- Bracket for the upper ends of two shock absorbers on a toy truck's axle; at the front it also carries the bonnet.
- All positions from the differential's centre: x across, y toward the truck's middle, z up.
- Stands on a flat rim at z 2, 23.4 wide, from y -30 inward, over two pilots for 2.6 mm screws at (±7.5, -25.8).
- A domed gear cover, 23.6 wide, reaches out to y -18.3.
- Shock eyes: 4 mm wide, centred at x ±25, y -16, z 19.5. Each turns on a shoulder screw with a 2.2 x 5.5 tapping thread, put in from the inner side.
- Worst landing: each shock pushes with 63 N up and 41 N inward.
- Bonnet seats at (±18, -32), z 24, for 2.2 mm tapping screws from above.
- Used outdoors, 200,000 a year.

The shocks stand inboard of the flat rim that carries the bracket, so the tower is bent fore and aft. An upright plate from y -22.8 to -20 clears the dome. Its middle lies 5.4 mm from the shocks' line, and if both land at once the foot, 22.6 x 2.8 mm, sees 2 x 63 x 5.4 / 29.5 = 23 MPa. That and the small screw threads call for glass-filled nylon, moulded. Three ribs brace the plate from its 2 mm foot up to z 15.

The plate widens to 50 mm at the top. There two bosses, 7.2 mm long, end 0.1 mm short of the shock eyes and give the shoulder screws their full thread in 1.85 mm pilots. Two arms run forward from the plate to 5.4 mm posts, whose tops are the bonnet's seats.

CAD program (build123d, mm):

```python
"""Shock tower."""

import math
from build123d import *

SIDES = (1, -1)
AXLE_Y = 95  # half the wheelbase
DRIVE_Z = 37.5  # centre shaft and differentials
DRAFT = 1
BOSS = 5.4
CLEAR = 2.9
HARD_PILOT = 1.85  # for a 2.2 self-tapping screw in glass-filled nylon
BONNET_SCREW = (18, -127)
NOSE_Y = 125
HOUSING_X = 11.8
TOWER_SCREW = (7.5, -25.8)
EAR = 2
SHOCK_Y = -16
SHOCK_TOP = (25, 57)
SHOCK_W = 4
TOWER_Y, TOWER_SHELF, TOWER_TOP, TOWER_BRIDGE = (-22.8, -20), 17, 24, 26  # from the differential's middle


def plane(axis, at):
    """The plane across an axis; its coordinates are the other two, in the order x, y, z."""
    return {"x": Plane.YZ.offset(at), "y": Plane.XZ.offset(-at), "z": Plane.XY.offset(at)}[axis]


def way(axis):
    return Vector(*(float(axis == a) for a in "xyz"))


def outline(points, radius=0):
    with BuildSketch() as sketch:
        Polygon(*(points if sum(a[0] * b[1] - b[0] * a[1] for a, b in zip(points, [*points[1:], points[0]])) > 0 else points[::-1]), align=None)
        if radius:
            fillet(sketch.vertices(), radius)
    return sketch.face()


def oblong(u0, u1, v0, v1, radius=0):
    return outline([(u0, v0), (u1, v0), (u1, v1), (u0, v1)], radius)


def slot(a, b, width):
    with BuildSketch() as sketch:
        SlotCenterPoint(((a[0] + b[0]) / 2, (a[1] + b[1]) / 2), b, width)
    return sketch.face()


def both_sides(half):
    return [*half, *((-u, v) for u, v in reversed(half) if u)]


def prism(axis, face, start, end, draft=0):
    """A face or a list of corners drawn along an axis; it narrows toward the end by the draft."""
    face = plane(axis, start) * (outline(face) if isinstance(face, list) else face)
    solid = Solid.extrude(face, way(axis) * (end - start))
    if not draft:
        return solid
    walls = [f for f in solid.faces() if abs(f.normal_at().dot(way(axis))) < 0.5]
    return solid.draft(walls, Plane(face.center(), z_dir=way(axis) * (end - start)), draft)


def rod(start, end, d, draft=0):
    """A round rod, d across at its start."""
    run = Vector(end) - Vector(start)
    at = Plane(start, z_dir=run)
    return Solid.make_cone(d / 2, d / 2 - run.length * math.tan(math.radians(draft)), run.length, at) if draft else Solid.make_cylinder(d / 2, run.length, at)


def post(x, y, z0, z1, d, draft=0):
    return rod((x, y, z0), (x, y, z1), d, draft)


TOWER_UNDERSIDE = [(HOUSING_X - 0.5, EAR), (14, TOWER_SHELF)]

x, z = SHOCK_TOP[0], SHOCK_TOP[1] - DRIVE_Z
post_x, post_y = BONNET_SCREW[0], BONNET_SCREW[1] + AXLE_Y
(front, back), half = TOWER_Y, TOWER_UNDERSIDE[0][0]
gusset = prism("x", [(AXLE_Y - NOSE_Y + 0.4, 2 * EAR), (front + 0.5, 2 * EAR), (front + 0.5, 16)], -half, half)
with BuildPart() as tower:
    face = both_sides([*TOWER_UNDERSIDE, (x, TOWER_SHELF), (x, z + 2), (17, TOWER_BRIDGE)])
    add(prism("y", face, *TOWER_Y) & prism("x", [(front, EAR), (back, EAR), (back - 0.23, TOWER_BRIDGE + 1), (front + 0.23, TOWER_BRIDGE + 1)], -30, 30))
    add(prism("z", oblong(-half, half, AXLE_Y - NOSE_Y, front + 1), EAR, 2 * EAR))
    for u, w in ((0, 0.9), (half - 0.65, 0.55), (0.65 - half, 0.55)):
        add(gusset & prism("y", [(u - w, 3), (u + w, 3), (u + w - 0.13, 17), (u - w + 0.13, 17)], -30, -20))
    for s in SIDES:
        add(prism("z", [(s * 14.5, front + 1), (s * 23, front + 1), (s * (post_x + 2.5), post_y), (s * (post_x - 2.5), post_y)], TOWER_SHELF,
                  TOWER_SHELF + EAR))
        add(post(s * post_x, post_y, TOWER_SHELF, TOWER_TOP, BOSS, DRAFT))
        add(prism("y", slot((s * x, z - 5), (s * x, z), BOSS), SHOCK_Y - SHOCK_W / 2 - 0.1, front - 2.5)
            & prism("z", oblong(-40, 40, -40, 0), TOWER_SHELF, 30))
        add([post(s * post_x, post_y, TOWER_SHELF, TOWER_TOP, HARD_PILOT), rod((s * x, -30, z), (s * x, SHOCK_Y, z), HARD_PILOT),
             post(s * TOWER_SCREW[0], TOWER_SCREW[1], EAR, 2 * EAR, CLEAR)], mode=Mode.SUBTRACT)

result = tower.part
```
